Design the lower layer of a stone router's table. It lies on a steel grid and carries a replaceable top layer, 18 mm thick.

- The whole deck is 2,140 mm wide and 3,800 mm long. One repeated board should cover it, 160 boards a year.
- Our board router takes at most 1.2 m either way.
- Steel tubes 76 mm wide cross the deck every 475 mm, but for the two end ones, which lie flush with its ends. Others as wide run lengthwise, their tops level with these, on the deck's centre line and 500 and 1,000 mm either side of it.
- M6 threads in the tubes take screws that hold both layers. Divide the deck into two halves across and four quarters along. In each of these fields the threads lie 400 mm either side of the middle, in rows at −456, −19, +19 and +456 mm along.
- Load: the corner of a 300 kg slab set down between tubes, 750 N.
- Coolant mist, no standing water.

Two boards across and four along make 1,070 × 950 mm each, which fits the router. Each board spans two bays of 475 mm, so its ends meet its neighbours over the middle of a tube. The long joint between the two halves lies over the middle lengthwise tube, so no joint hangs free under the slab's corner.

MDF is flat and easily routed. At 18 mm thick, with a clear span of 399 mm, the slab's corner gives 750 × 399 / 4 = 75 N m. Spread over 300 mm of width that is about 4.6 MPa, before the top layer helps.

Six plain 6.6 mm holes match the threads, with 0.3 mm of play round each screw. They need no counterbore, because the heads sit in the layer above. The middle tube has a spare row, so a board fits either way round. Faces and edges are sealed with paint against the mist. Standing water would still swell it.

CAD program (FreeCAD, mm):

```python
"""Deck board."""

import FreeCAD as App
import Part
from FreeCAD import Vector

DOWN = Vector(0, 0, -1)
BOTH = (-1, 1)
CLEARANCE = {4: 4.5, 5: 5.5, 6: 6.6, 8: 9, 12: 13.5}
DECK_W = 2140
BOARD_T = 18
BED_L = 3800
TUBE = 76.2
BAYS = 8
BAY = BED_L / BAYS
BOARD_W = DECK_W / 2
BOARD_L = 2 * BAY
BOARD_SCREW_X = 400
BOARD_EDGE = TUBE / 4

BOARD_SCREWS = [Vector(s * BOARD_SCREW_X, y, BOARD_T) for s in BOTH for y in (BOARD_EDGE - BAY, BOARD_EDGE, BAY - BOARD_EDGE)]
DECK_BOARD_HOLES = [Part.makeCylinder(CLEARANCE[6] / 2, BOARD_T, point, DOWN) for point in BOARD_SCREWS]

board = Part.makeBox(BOARD_W, BOARD_L, BOARD_T, Vector(-BOARD_W / 2, -BOARD_L / 2, 0))
result = board.cut(DECK_BOARD_HOLES)
Part.show(result)
```
